The controller of a teaching robot lies open on top of its upper deck, where pupils plug in leads and measure signals. Lay out the bare board: outline, fixing and main drilling.

Datum: the middle of the deck's rear edge; x to the left, y to the rear, so the deck runs to y = −120. Dimensions in mm.

- One battery lies lengthwise to the right, from x = −25.5 outward and from y = −18 to −62. It stands 26.5 mm above the deck, on a hook-and-loop pad. Another lies across the front, slightly askew; its rear side is at y = −81 where x = 25, and further forward to the right of that.
- A deck screw's head begins at x = 39.6 on the left.
- M3 bolts pass through the 3 mm deck. Below it, the motors fill the band from y = −26 to −45, so no nut can sit there.
- A barrel plug enters from the rear.
- To carry: a 28-pin controller in a socket with rows 7.62 apart, four six-way 2.54 headers, a barrel socket with flat tags, and a regulator lying flat with its tab bolted down.
- Solder tails stand 1 mm below the board.
- 2,000 boards a year, for dry rooms.

The batteries limit the size: 50 mm wide stays 0.5 mm clear of the right one, and 78 mm long stops 3 mm short of the front one. The rear edge lines up with the deck's, and the barrel socket's three slots are placed near it, on the right, for the plug to enter from behind.

Three bolts hold the board, since three points cannot rock. Two sit about 20 mm from the rear edge and one at 73 mm, so every nut lands clear of the motors. Spacers of 2 mm keep the 1 mm solder tails off the deck.

The headers stand along both long sides, two on each, where meter probes reach them, with the 28-pin socket between. Fingers reach them too, except at the rear right one and at the hindmost pin of the front right one: there the battery leaves under 3 mm beside the plugs and stands higher than they do, so it must be lifted off its pad before they can be gripped well. The regulator's tab has a 3.5 mm hole near the front edge. Its M3 screw goes in from below and needs a button head, 1.65 mm high, with the nut on top of the tab; a nut or pan head of 2.4 mm does not fit in the 2 mm under the board.

Material is etched FR4, 1.6 mm thick. All four headers lie outside the triangle of bolts, the front right one furthest, so the board gives a little when plugs are pushed on there.

The part in CadQuery (millimetres):

```python
"""Controller board."""

import cadquery as cq

M3_HOLE = 3.2
BOARD_T = 1.6
BOARD_R = 0.5
PITCH = 2.54
HEADER_HOLE = 1
DIP_ROWS = 7.62
DIP_HOLE = 0.8
JACK_TAGS = [(0, 0, 0), (0, 6, 0), (-4.7, 3, 90)]
CONTROLLER_W, CONTROLLER_L = 50, 78
CONTROLLER_HOLES = [(-21, -19.5), (13, -20), (21, -73)]
CONTROLLER_CHIP, JACK = (-4.5, -50, 180), (-17.5, -13.2, 0)
REGULATOR, TAB_HOLE, TAB_HOLE_D = (11.2, -57, 180), (2.54, 16.66), 3.5  # TO-220 lying flat, placed by its first pin
CONTROLLER_HEADERS = [(22.3, -20, 0), (22.3, -40, 0), (-21.5, -44, 180), (-21.5, -67, 180)]  # all four are numbered the same way round the board


def spot(place):
    x, y, angle = place
    return cq.Location((x, y, 0), (0, 0, 1), angle)


def row(count):
    """The pins of a header, first to last."""
    return [(0, ((count - 1) / 2 - n) * PITCH) for n in range(count)]


def dip_pins(count):
    """The pins of a dual in-line package, in the order of their numbers."""
    return [(s * DIP_ROWS / 2, -s * y) for s in (-1, 1) for _, y in row(count // 2)]


def pin_holes(place, pins, diameter):
    return cq.Workplane(cq.Plane(spot(place))).pushPoints(pins).circle(diameter / 2).extrude(BOARD_T)


board = (
    cq.Workplane("XY", origin=(0, -CONTROLLER_L / 2, 0))
    .box(CONTROLLER_W, CONTROLLER_L, BOARD_T, centered=(True, True, False))
    .edges("|Z")
    .fillet(BOARD_R)
    .cut(pin_holes((0, 0, 0), CONTROLLER_HOLES, M3_HOLE))
    .cut(pin_holes(CONTROLLER_CHIP, dip_pins(28), DIP_HOLE))
    .cut(pin_holes(REGULATOR, [TAB_HOLE], TAB_HOLE_D))
)
for place in CONTROLLER_HEADERS:
    board = board.cut(pin_holes(place, row(6), HEADER_HOLE))
for tag in JACK_TAGS:
    board = board.cut(cq.Workplane(cq.Plane(spot(JACK) * spot(tag))).slot2D(3, 1).extrude(BOARD_T))

result = board
```
